Around the battery hatch of an outdoor washing robot runs a raised rim, and this piece is the rim at one end. It lies on a 1 mm deck along the edge of the opening, between two side rims whose facing sides are 212 mm apart. Measured from its middle, screws come up through the deck's 4.5 mm holes at ±55 mm, and the lid's hand knobs come down at ±80 mm with M5 studs that reach 7.2 mm below the rim's top. A foam gasket is squeezed on that top. Polyurethane sealant beds the rim on the deck. The water boom on the lid can add about 55 N of pull at a knob. Water stands on the deck after every wash. 200 are needed a year.

This rim has to hold threads for the lid, give the gasket a flat land and keep standing water below the seal. A plain bar does all three, provided that the sealant closes the joints under it and at both its ends. I saw it from 15 x 10 mm flat bar in 6063. It is 211 mm long, give or take 0.2 mm. A bar of the full 212 mm has no room between the side rims: 0.08 mm of powder coat on each end, and as much on the side rim that it faces, makes it about 0.32 mm too long. At 211 mm a gap of 0.24 to 0.44 mm stays at each end once all is coated, and the sealant fills it.

The 10 mm height takes the whole 7.2 mm of stud and lifts the gasket clear of puddles. The 15 mm width leaves 5 mm of metal on each side of an M5 thread. All four holes go straight through: M4 at ±55 mm for the screws from below, M5 at ±80 mm for the knobs. One drill jig therefore serves every bar, and either face can lie up. Powder coat protects it.

CAD program (CadQuery, mm):

```python
"""End coaming."""

import cadquery as cq

LID_WIDE = 232
BAR_W = 15
SIDE_BAR_W = 10
BAR_H = 10
END_BAR_SCREWS = (-55, 55)
KNOB_Y = 80
END_GAP = 0.5  # at each end, for powder coat and the saw's tolerance; sealant fills the rest
long = LID_WIDE - 2 * SIDE_BAR_W - 2 * END_GAP
wide = BAR_W
screws = END_BAR_SCREWS
knobs = (-KNOB_Y, KNOB_Y)

result = (
    cq.Workplane("XY")
    .rect(long, wide)
    .extrude(BAR_H)
    .faces(">Z")
    .workplane(origin=(0, 0, BAR_H))
    .pushPoints([(x, 0) for x in screws])
    .hole(2 * 2)
    .faces(">Z")
    .workplane(origin=(0, 0, BAR_H))
    .pushPoints([(x, 0) for x in knobs])
    .hole(2 * 2.5)
)
```
